- Names the brand and type on top of a small servo for model cars.
- Its place is a flat recess in a glass-filled nylon case: 11.3 x 16.5 mm, 0.2 mm deep. Datum: the recess floor.
- It is put on by hand as the last step, after testing.
- It carries no load, but fingers, dust and grease rub over it, and its edges must not lift.
- The same servo is sold under many names, so the print changes from batch to batch.
- 200,000 a year.

A changing print rules out moulding the name into the case. Self-adhesive PET film can be printed per batch, and it withstands grease and rubbing better than paper.

At 0.15 mm thick it lies 0.05 mm below the rim of the recess, so a finger passes over the edge without catching it. It measures 9.8 x 16 mm. That leaves 0.5 mm of room across and 1.5 mm along, enough to place it by hand without running up the rim. The corners are rounded to 0.3 mm, as sharp ones peel first.

A steel-rule die cuts it from the roll. The die is cheap, and one shape serves every brand.

The part in CadQuery (millimetres):

```python
"""Label."""

import cadquery as cq

LABEL_L = 9.8
LABEL_W = 16
LABEL_R = 0.3
LABEL_T = 0.15

label = (
    cq.Workplane("XY")
    .rect(LABEL_L, LABEL_W)
    .extrude(LABEL_T)
    .edges("|Z")
    .fillet(LABEL_R)
)

result = label
```
